Shoulder and front of the neck on a reception robot; patients rest their hands on it. Heights from the floor; x from the middle, y rearward from the body's axis.
- Below, a steel plate with its top at 675. Two ears slope down from it by 25°, with screw holes at x ±52, y −49, 668 high.
- Two electrode seats, 45 × 65, stand level at x ±58, y −2, 692 high. Their M3 studs pass through at y −20 and 16.
- Hands press with 50 N in all.
- The head tilts about an axis at y 58, 833 high. Its back passes 54 from that axis, and fingers need 25 between. A knuckle 30 wide and 25 in radius turns in the middle.
- A servo inside reaches x 64.
- The chest below has a radius of 103.
- Wiped with disinfectant daily. 3,000 a year.

Ledge and neck should be one piece, since a joint beside the hands would collect dirt. I mould it in white PC-ABS, 2.2 mm thick.

The trouble is the pull. The neck's front face leans 17° forward, and up to 23° in the middle, where the ledge's hollow cuts into it, so it would lock in a tool that opens upright. I tip the pull 25° forward, which leaves that face 8° of draft at the sides and about 2° in the middle, and still frees the ledge. The bosses, ribs and stud holes all follow the same slant, and the bosses meet the sloping ears squarely.

The hands' load should not bend the shell. Four ribs, 1 × 28 mm, stand on the steel plate under the ledge. Even with all 50 N on one of them the pressure is 1.8 MPa.

Round the tilt axis the neck has a 28 mm radius, which keeps 26 mm to the head's back at any angle. The slot for the knuckle is 33 mm wide, 1.5 mm clear each side. The neck is 152 mm across, to cover the servo. The upper edge of the ledge's hollow is rounded. A cloth won't clean a sharp inner corner where the ledge meets its walls, so that corner has a 3 mm radius all round, with 5.2 mm on the underside to keep the wall even.

CAD program (build123d, mm):

```python
"""Neck cover."""

import math
from functools import cache
from build123d import *

SIDES = (-1, 1)


def both(points):
    """Each point with its mirror image across the middle plane."""
    return [(s * x, *rest) for x, *rest in points for s in SIDES]


def tan(degrees):
    return math.tan(math.radians(degrees))


def polar(r, degrees, centre=(0, 0)):
    return (centre[0] + r * math.cos(math.radians(degrees)), centre[1] + r * math.sin(math.radians(degrees)))


THIN = 2.2  # wall
DRAFT = 1
EDGE_R = 1.2  # blends along the shoulder
BOSS_D, BOSS_PILOT = 6, 2.3  # for 2.9 mm thread-forming screws
SLIT_TOP = 192
TORSO_SIDE = [(175.5, 186), (172.5, SLIT_TOP), (162, 207), (146, 223), (127, 243), (111, 268), (100.5, 300), (96.3, 340), (95.5, 390), (97.3, 460), (100.2, 550), (102.2, 650), (103, 700), (103, 740)]
NECK_ROWS = [(710, 103, 0, 103, 2), (730, 99.5, 8, 103, 2.3), (750, 92, 19, 103, 2.9), (770, 83.5, 26, 102, 3.9), (790, 78, 27, 99.5, 5.2), (810, 76, 24, 95, 6),
             (830, 76, 19, 89.5, 6), (850, 76, 14, 84, 6), (870, 76, 10, 78.5, 6)]
PIVOT_Y, PIVOT_Z = 58, 833
BARREL_R, NECK_LEAN, NECK_FACE = 28, 17, 60
RIM = [(-112, 698), (-85, 699), (-55, 702.5), (-25, 706.5), (0, 710), (24, 715), (43, 727), (52, 745)]  # the shoulder's sweep, y and z
LEDGE_Z = 692
LEDGE_R = 3  # where the ledge meets its walls, for a cloth to reach
LEDGE_ROWS = [(LEDGE_Z, 91, 0, 62, 2.7, 93, 2), (728, 92.5, -4, 59, 3.3, 108, 2.5), (764, 93.5, -9, 53, 5, 121, 2.8), (800, 94, -18, 41.5, 5.4, 130, 3),
              (836, 94.5, -30, 26.5, 5.5, 136, 3)]  # as in NECK_ROWS: height, half width, y of the widest line, y of the back, fullness of the rear half; then the front's reach and fullness
COVER_PULL = 25  # the neck cover leaves its mould this far ahead of upright
ELECTRODE_X = 58
ELECTRODE_Y = -2
ELECTRODE_STUDS = (-18, 18)
LUG_X = 15
SLOT_ENDS = (30, 211)  # degrees about the tilt axis; the slot's front lip, the one on this part, lies 1.6 mm off the round of the knuckle at every tilt, so nothing closes on a finger
PLATE_T = 3
COLUMN_TOP = 672
NECK_PLATE_TOP = COLUMN_TOP + PLATE_T
EAR_ROOT, EAR_X, EAR_HOLE = -34, 52, 17  # two ears of the neck plate carry the ledge
LEDGE_RIBS, LEDGE_RIB = both([(46, -6), (28, -6)]), (1, 28)
EARS = Pos(0, EAR_ROOT, NECK_PLATE_TOP) * Rot(COVER_PULL, 0, 0) * Pos(0, -EAR_HOLE, 0)


def cone(place, d, length, draft=DRAFT):
    """A drafted pin of diameter d at its place."""
    return place * Solid.make_cone(d / 2, d / 2 + length * tan(draft), length)


def slab(x=(-400, 400), y=(-400, 400), z=(-400, 1400)):
    return Solid.make_box(x[1] - x[0], y[1] - y[0], z[1] - z[0], Plane((x[0], y[0], z[0])))


def tapered(plane, w, h, r, length, draft=DRAFT):
    """A drafted block with round corners, w by h on its plane."""
    grow = abs(length) * tan(draft)
    with BuildPart() as block:
        for rise, more in ((0, 0), (length, grow)):
            with BuildSketch(plane.offset(rise)):
                RectangleRounded(w + 2 * more, h + 2 * more, r + more)
        loft(ruled=True)
    return block.part


def add_bosses(places, length, depth, within=None, d=BOSS_D, pilot=BOSS_PILOT):
    """Cored screw bosses: each place is the tip, with z toward the wall."""
    bosses = Compound([cone(place, d, length, 0.6) for place in places])
    add(bosses & within if within else bosses)
    add([cone(place, pilot, depth, -0.55) for place in places], mode=Mode.SUBTRACT)


TORSO_CURVE = Edge.make_spline([Vector(r, z) for r, z in TORSO_SIDE])


@cache
def torso_r(z):
    return TORSO_CURVE.find_intersection_points(Axis((0, z, 0), (1, 0, 0)))[0].X


def section(z, half, widest, back, fullness, reach, nose=2):
    """A closed outline at height z, fuller behind its widest line than in front; flat sides get draft."""
    points = []
    for k in range(48):
        c, s = polar(1, 7.5 * k - 90)
        n, depth = (fullness, back - widest) if s > 0 else (nose, reach)
        r = (abs(c) ** n + abs(s) ** n) ** (-1 / n)
        points.append(Vector(half * r * c * (1 - (fullness - 2) * r * s / 250), widest + depth * r * s, z))
    return Wire([Edge.make_spline(points, periodic=True, parameters=list(range(49)))])


@cache
def chest_body(inset=0):
    """The round chest, running up into the flat neck."""
    rows = [(z, torso_r(z), 0, torso_r(z), 2) for z in range(550, NECK_ROWS[0][0], 20)] + NECK_ROWS
    wires = []
    for k, (z, half, widest, back, fullness) in enumerate(rows):
        below, above = rows[max(k - 1, 0)], rows[min(k + 1, len(rows) - 1)]
        sideways = inset * math.hypot(1, (above[1] - below[1]) / (above[0] - below[0]))
        wires.append(section(z, half - sideways, widest, back - inset, fullness, back - widest - inset))
    return Solid.make_loft(wires)


@cache
def under_rim(inset=0):
    """All that lies under and behind the sweep of shoulder, neck and hinge barrel."""
    pivot, r = (PIVOT_Y, PIVOT_Z), BARREL_R - inset
    up = Vector(polar(1, 90 + NECK_LEAN))
    foot = Vector(polar(BARREL_R, 180 + NECK_LEAN, pivot)) - up * NECK_FACE
    sweep = Edge.make_spline([*map(Vector, RIM), foot], tangents=[Vector(1, 0), up])
    points = [sweep @ (k / 24) + (sweep % (k / 24)).rotate(Axis.Z, -90) * inset for k in range(25)]
    with BuildPart() as under:
        with BuildSketch(Plane.YZ):
            with BuildLine():
                Spline(*points, tangents=[(1, 0), up])
                Line(points[-1], polar(r, 180 + NECK_LEAN, pivot))
                ThreePointArc(*[polar(r, a, pivot) for a in (180 + NECK_LEAN, 120, 38)])
                nape = polar(80, -52, polar(r, 38, pivot))
                Polyline(polar(r, 38, pivot), nape, (nape[0], 200 - inset), (-200, 200 - inset), (-200, points[0].Y), points[0])
            make_face()
        extrude(amount=150 + inset, both=True)
    return under.part


def lug_slot():
    """The gap in the hinge barrel that the head's knuckle fills."""
    pivot = (PIVOT_Y, PIVOT_Z)
    with BuildPart() as slot:
        with BuildSketch(Plane.YZ):
            Polygon(pivot, *[polar(200, a, pivot) for a in (SLOT_ENDS[0], sum(SLOT_ENDS) / 2, SLOT_ENDS[1])], align=None)
        extrude(amount=LUG_X + 1.5, both=True)
    return slot.part


@cache
def ledge_tray(grow=0):
    """The ledge's hollow; a grown one shapes the underside."""
    with BuildPart() as tray:
        add(Solid.make_loft([section(z - grow, half + grow, widest, back + grow * 1.15, fullness, reach + grow * 0.6, nose) for z, half, widest, back, fullness, reach, nose in LEDGE_ROWS]))
        fillet(tray.edges().group_by(Axis.Z)[0], LEDGE_R + grow)
    return tray.part


LEDGE_BOSSES = [EARS * Pos(s * EAR_X, 0, 0) for s in SIDES]
STUDS = both([(ELECTRODE_X, ELECTRODE_Y + y) for y in ELECTRODE_STUDS])

with BuildPart() as cover:
    add(chest_body() & under_rim())
    fillet(cover.edges().filter_by_position(Axis.Z, LEDGE_Z, 1000), EDGE_R)
    add(under_rim(THIN) - ledge_tray(THIN), mode=Mode.SUBTRACT)
    add(ledge_tray(), mode=Mode.SUBTRACT)
    add(slab(y=(PIVOT_Y, 300), z=(PIVOT_Z - 20, 1000)), mode=Mode.SUBTRACT)
    add(lug_slot(), mode=Mode.SUBTRACT)
    fillet([e for e in cover.faces().sort_by_distance((0, NECK_FACE / 2, PIVOT_Z - NECK_FACE))[0].edges() if e.length > 50 and e.center().Z > LEDGE_Z + 1.5 * LEDGE_R], 2 * EDGE_R)  # the hollow's upper edge
    add_bosses(LEDGE_BOSSES, 30, 21, slab(z=(0, LEDGE_Z - 1)))
    for x, y in LEDGE_RIBS:  # they stand on the neck plate and bear a visitor's hands
        foot = Plane(Pos(x, y, NECK_PLATE_TOP) * Rot(COVER_PULL, 0, 0)).offset(-8)
        add(tapered(foot, *LEDGE_RIB, 0.3, 34, 0.6) & slab(z=(NECK_PLATE_TOP, LEDGE_Z - 1)))
    with Locations(*[(x, y, LEDGE_Z - 1) for x, y in STUDS]):
        Cylinder(2.1, 8, rotation=(COVER_PULL, 0, 0), mode=Mode.SUBTRACT)

result = cover.part
```
